A hydraulic oil reservoir, upright and round, hangs on the back of a column. This part closes its lower end and is also its lower support. The shell is a tube of 220 mm outside diameter with a 3 mm wall.

From the shell's axis, the column's mounting face is 120 mm away. It has two M8 threads, 140 mm apart, 25 mm below the shell's lower end, on a pad 170 mm wide. Full of oil, with its filter, the reservoir weighs about 30 kg, and a similar support at the top takes half. A drain fitting of 21.8 mm diameter is to be welded in where a bucket can reach it, away from the column. It stands outdoors and must stay oil tight; the quantity is 80 a year.

Closing the shell and holding it can be one piece: a round floor with a tongue that folds down against the column. That saves a separate bracket and its welds. It is laser cut from 3 mm S235 and folded once.

The floor is 226 mm across, so 3 mm stands out all round the shell as a ledge for the weld. The tongue is 200 mm wide and its flange 45 mm deep, with its face 120 mm from the axis. Two 9 mm holes, 140 mm apart and 25 mm down, meet the M8 threads.

Half the weight is about 150 N. Even if the fold alone carried it over the full 120 mm, 200 × 3 mm of sheet would see only 60 MPa. The 22 mm drain hole is 45 mm to one side and 35 mm outward from the axis, on the side away from the column.

CAD program (CadQuery, mm):

```python
"""Tank bottom, drawn upside down: the origin is on the shell's axis at its lower end, z points down and y toward the column."""

import cadquery as cq

COLUMN = 250
PAD_T = 10
TANK_BOLTS = 140
TANK_Y = -255
TANK_LID_D = 226
TANK_LIP = 45
TANK_LIP_W = 200
TANK_BOLT_UP = 25
TANK_T = 3
DRAIN_BOSS_D = 22
DRAIN = (-45, -35)
CLEAR = {4: 4.5, 5: 5.5, 6: 6.6, 8: 9, 10: 11, 12: 13.5, 16: 17.5}
FACE = COLUMN / 2
PAD_Y = -FACE - PAD_T

TANK_BACK = PAD_Y - TANK_Y

bend = TANK_BACK - 2 * TANK_T

# Round end with the drain hole
end = (
    cq.Workplane("XY")
    .circle(TANK_LID_D / 2)
    .moveTo(-DRAIN[0], DRAIN[1])
    .circle(DRAIN_BOSS_D / 2)
    .extrude(TANK_T)
)

# Flat and folded-up flange, with an inside radius of TANK_T
flange = (
    cq.Workplane("YZ")
    .moveTo(0, 0)
    .lineTo(bend, 0)
    .tangentArcPoint((2 * TANK_T, 2 * TANK_T))
    .lineTo(TANK_BACK, TANK_LIP)
    .lineTo(TANK_BACK - TANK_T, TANK_LIP)
    .lineTo(TANK_BACK - TANK_T, 2 * TANK_T)
    .tangentArcPoint((-TANK_T, -TANK_T))
    .lineTo(0, TANK_T)
    .close()
    .extrude(TANK_LIP_W / 2, both=True)
)

# Bolt holes through the flange
bolts = (
    cq.Workplane("XZ", origin=(0, TANK_BACK, TANK_BOLT_UP))
    .rarray(TANK_BOLTS, 1, 2, 1)
    .circle(CLEAR[8] / 2)
    .extrude(2 * TANK_T)
)

result = end.union(flange).cut(bolts)
```
